At the low end of a sloping roller table, a sliding stop catches each 25 kg bag, and this part takes the push. The stop rides on two 16 mm pins, 346 mm apart and 145 mm above the table's cross tube. Rubber springs round the pins, 45 mm outside, press on this part's inner face. At full stroke, 22 mm shoulders on the pins meet it too, and the push totals 950 N. That face stands 30 mm outside the tube's centre line. The tube is 40 mm wide, with 4.5 mm corner radii, and has sleeves for M8 screws on its centre line, at 120 and 220 mm either side of the middle. The side rails end 1 mm inside the face. They are 500 mm apart, and their flanges, 4 mm thick and with their undersides level with the tube's top, reach 582 mm overall. Dusty hall, hands nearby; 200 a year.

A bent angle does this in one piece: an upright face for the pins and a foot on the tube. I cut it by laser from 8 mm S235 and bend it once, with a 12 mm inside radius.

The push acts 145 mm above the tube, so the bend sees up to 138 N m. Over the 490 mm wide foot, that is about 26 MPa. The foot tips about the edge of the tube's flat, 15.5 mm from the screws, which pulls each with 950 × 145 / (15.5 × 4) = 2.2 kN. An M8 bears that easily.

The foot is 10 mm narrower than the space between the rails. The face is 590 mm wide, which is more than the rails' flanges, but it doesn't cover them: beside the foot it ends 20 mm above the tube, where the bend starts. The flanges' ends and the lowest 20 mm of the rails stay bare below it, so their edges must be broken by 0.5 mm before the table is built. The model below has neither the rails nor these breaks.

The pins slide in 16.4 mm holes, which are small enough for their 22 mm shoulders to land on. Edges are broken by 0.5 mm where hands reach, and the piece is zinc-plated. If the face's whole lower edge were spared for the bend, it would stay sharp for 50 mm on either side of the foot, with its two corners. So I break it there too, and round these corners by 3 mm like the upper ones. Both ends of the bend and the foot are broken by 0.5 mm as well, all before plating.

The part in build123d (millimetres):

```python
"""End plate, lying with its outer face on z = 0 and y up the face. The cross tube's top is at y = -465, and its centre line at z = 38."""

import math
from typing import NamedTuple
from build123d import *

CUT = Mode.SUBTRACT
PITCH = {3: 0.5, 4: 0.7, 5: 0.8, 6: 1, 8: 1.25, 10: 1.5, 12: 1.75, 16: 2, 20: 2.5, 22: 1.5, 33: 2}
CORE = {3: 2.5, 4: 3.3, 5: 4.2, 6: 5, 8: 6.8, 10: 8.5, 12: 10.2, 16: 14, 20: 17.5, 22: 20.5, 33: 31}
CLEAR = {3: 3.4, 4: 4.5, 5: 5.5, 6: 6.6, 8: 9, 10: 11, 12: 13.5, 16: 17.5, 20: 24}
HEAD = {3: 5.5, 4: 7, 5: 8.5, 6: 10, 8: 13, 10: 16, 12: 18, 16: 24, 20: 30}
WASHERS = {8: (8.4, 16, 1.6), 10: (10.5, 25, 4), 12: (13, 20, 2), 20: (21, 37, 3)}  # ISO 7089; M10 DIN 7349, M12 ISO 7092: bore, outside, thickness
WAYS = {"+x": ((0, 1, 0), (1, 0, 0)), "-x": ((0, 1, 0), (-1, 0, 0)), "+y": ((0, 0, 1), (0, 1, 0)),
        "-y": ((1, 0, 0), (0, -1, 0)), "+z": ((1, 0, 0), (0, 0, 1)), "-z": ((1, 0, 0), (0, 0, -1))}


def facing(way, x=0, y=0, z=0):
    """A frame at a point, with its z the given way."""
    return Plane((x, y, z), *WAYS[way]).location


def polar(radius, angle, centre=(0, 0)):
    return centre[0] + radius * math.cos(math.radians(angle)), centre[1] + radius * math.sin(math.radians(angle))


class Holes(NamedTuple):
    """Like holes that start in the plane of a frame and run along its -z."""
    frame: Location
    spots: list
    d: float
    depth: float
    through: bool = True
    thread: int = 0
    thread_depth: float = 0
    counterbore: tuple = ()
    countersink: float = 0
    reamed: bool = False

    def mouths(self):
        return [self.frame * Pos(*spot) for spot in self.spots]

    def moved(self, place):
        return self._replace(frame=place * self.frame)


def tapped(frame, size, depth, through=False, spots=((0, 0),)):
    return Holes(frame, spots, CORE[size], depth if through else depth + math.ceil(2 * PITCH[size]), through, size, depth)


class Bolts(NamedTuple):
    """A screwed joint: the frame lies in the joint's face, its z toward the heads; grip is the metal under a head and its washer."""
    frame: Location
    spots: list
    size: int
    length: float
    grip: float
    washer: float = 0

    def clear(self, sunk=0, countersunk=False):
        return Holes(self.frame * Pos(0, 0, self.grip + sunk), self.spots, CLEAR[self.size], self.grip + sunk,
                     counterbore=(HEAD[self.size] + 2, sunk) if sunk else (), countersink=2.24 * self.size * countersunk)

    def taps(self, through=0):
        depth = through or math.ceil(self.length - self.grip - self.washer + 1.6 * PITCH[self.size])
        return tapped(self.frame, self.size, depth, bool(through), self.spots)

    def heads(self, *places):
        return [place * self.frame * Pos(*spot, self.grip + self.washer) for place in places for spot in self.spots]


class Flange(NamedTuple):
    """A flange bent up from a straight edge of a sheet; the sheet lies left of the edge."""
    start: tuple
    end: tuple
    angle: float
    leg: float


EDGE_BREAK = 0.5  # on the cut edges that a hand meets, where a piece is too large to be tumbled
RAIL_X = 250
BED_Z = -465
BED_Y = (-352, 715)
END_PLATE_X = 295
END_PLATE_TOP = -237
LEG_Y = (-322, 690)
STOP_PIN_X = 173
STOP_PIN_Z = -320
STOP_PIN_D = 16
END_T = 8
END_BEND = 12
END_BOLTS = Bolts(Pos(0, 0, BED_Z), [(x, LEG_Y[0]) for x in (-220, -120, 120, 220)], 8, 65, END_T, WASHERS[8][2])  # each is pulled with 2.2 kN at most


def outline(points):
    """A face from its corners; a third number is the corner's radius."""
    ends = []
    for before, here, after in zip(points[-1:] + points[:-1], points, points[1:] + points[:1]):
        p = Vector(*here[:2])
        if len(here) < 3:
            ends.append((p, p))
            continue
        a, b = (Vector(*before[:2]) - p).normalized(), (Vector(*after[:2]) - p).normalized()
        half = math.acos(a.dot(b)) / 2
        run = here[2] / math.tan(half)
        ends.append((p + a * run, p + (a + b).normalized() * (here[2] / math.sin(half) - here[2]), p + b * run))
    return joined(ends)


def joined(ends):
    """A face from points and three-point arcs, with straight lines between them."""
    edges = []
    for here, after in zip(ends, ends[1:] + ends[:1]):
        if len(here) == 3:
            edges.append(Edge.make_three_point_arc(*here))
        if (after[0] - here[-1]).length > 1e-6:
            edges.append(Edge.make_line(here[-1], after[0]))
    face = Face(Wire(edges))
    return face if face.normal_at().Z > 0 else joined([part[::-1] for part in ends[::-1]])


def disc(radius, centre=(0, 0)):
    return Face(Wire.make_circle(radius, Plane((*centre, 0))))


def pad(sketch, axis, start, end, mode=Mode.ADD, at=Pos(), taper=0):
    """Extrudes a sketch along an axis. It is drawn in y, z for x; in x, z for y; in x, y for z."""
    plane, way = {"x": (facing("+x", x=start), (1, 0, 0)), "y": (facing("-y", y=start), (0, 1, 0)), "z": (Pos(0, 0, start), (0, 0, 1))}[axis]
    extrude(sketch.moved(at * plane), abs(end - start), dir=Vector(*toward(at, *way)) * math.copysign(1, end - start), taper=taper, mode=mode)


def drill(*patterns):
    cutters = []
    for holes in patterns:
        r, deep = (holes.thread or holes.d) / 2, holes.thread_depth or holes.depth
        if holes.counterbore:
            wide, sunk = holes.counterbore
            profile = [(wide / 2, 0), (wide / 2, -sunk), (r, -sunk)]
        elif holes.countersink:
            profile = [(holes.countersink / 2, 0), (r, r - holes.countersink / 2)]
        else:
            profile = [(r, 0)]
        profile += [(r, -deep)] + [(holes.d / 2, -deep), (holes.d / 2, -holes.depth)] * (deep < holes.depth)
        cutter = Solid.revolve(outline([(0, 0), *profile, (0, -holes.depth)]).moved(facing("-y")), 360, Axis.Z)
        cutters += [cutter.moved(mouth) for mouth in holes.mouths()]
    add(cutters, mode=CUT)


def on_fold(spot, flanges):
    return any(Edge.make_line(start, end).distance_to((spot.X, spot.Y, 0)) < 0.01 for start, end, _, _ in flanges)


def break_edge(builder, sketch, flanges=()):
    """Chamfers the edges on the outline of a placed sketch, but for those that a flange is bent from."""
    rim, plane = sketch.outer_wire(), Plane(sketch)
    level = [edge for edge in builder.edges() if abs(plane.to_local_coords(edge @ 0.5).Z) < 0.01]
    chamfer([edge for edge in level if rim.distance_to(edge @ 0.5) < 0.01 and not on_fold(edge @ 0.5, flanges)], EDGE_BREAK)


def fold(flanges, thickness, radius):
    """Adds bent flanges to a sheet that lies on z = 0."""
    for start, end, angle, leg in flanges:
        run = Vector(*start) - Vector(*end)
        arcs = [[Vector(*polar(r, angle * share - 90, (0, radius + thickness))) for share in (0, 0.5, 1)] for r in (radius + thickness, radius)]
        tips = [arc[-1] + Vector(*polar(leg, angle)) for arc in arcs]
        section = joined([arcs[0], tips[:1] * 2, tips[1:] * 2, arcs[1][::-1]])
        pad(section, "z", 0, run.length, at=Plane((*end, 0), Vector(0, 0, 1).cross(run), run).location)


def toward(frame, x=0, y=0, z=1):
    return list((frame * Pos(x, y, z)).position - frame.position)


END_AT = Plane((0, BED_Y[0] - END_T, 0), (-1, 0, 0), (0, 1, 0)).location
END_FOLD = BED_Z + END_T + END_BEND
END_FLANGES = [Flange((5 - RAIL_X, END_FOLD), (RAIL_X - 5, END_FOLD), 90, 45)]
END_HOLES = END_BOLTS.clear().moved(END_AT.inverse())
STOP_PINS = [(-STOP_PIN_X, STOP_PIN_Z), (STOP_PIN_X, STOP_PIN_Z)]


def end_face():
    return outline([(-END_PLATE_X, END_FOLD, 3), (END_PLATE_X, END_FOLD, 3), (END_PLATE_X, END_PLATE_TOP, 3), (-END_PLATE_X, END_PLATE_TOP, 3)])


sketch = end_face()
thickness = END_T
windows = [disc(STOP_PIN_D / 2 + 0.2, spot) for spot in STOP_PINS]
holes = [END_HOLES]
flanges = END_FLANGES
bend = END_BEND
broken = [0, END_T]
# The face is broken all round. A strip of it, drawn with the foot, fills its lower edge again where the bend starts.
root = outline([(5 - RAIL_X, END_FOLD), (RAIL_X - 5, END_FOLD), (RAIL_X - 5, END_FOLD + END_T), (5 - RAIL_X, END_FOLD + END_T)])

with BuildPart() as foot:
    fold(flanges, thickness, bend)
    pad(root, "z", 0, thickness)
    ends = [edge for side in foot.faces().filter_by(Axis.X) for edge in side.edges()]
    tip = foot.edges().filter_by(Axis.X).group_by(Axis.Z)[-1]
    chamfer([*ends, *tip], EDGE_BREAK)

with BuildPart() as piece:
    pad(sketch, "z", 0, thickness)
    for level in broken:
        break_edge(piece, sketch.moved(Pos(0, 0, level)))
    for window in windows:
        pad(window, "z", 0, thickness, CUT)
    add(foot.part)
    if holes:
        drill(*holes)

result = piece.part
```
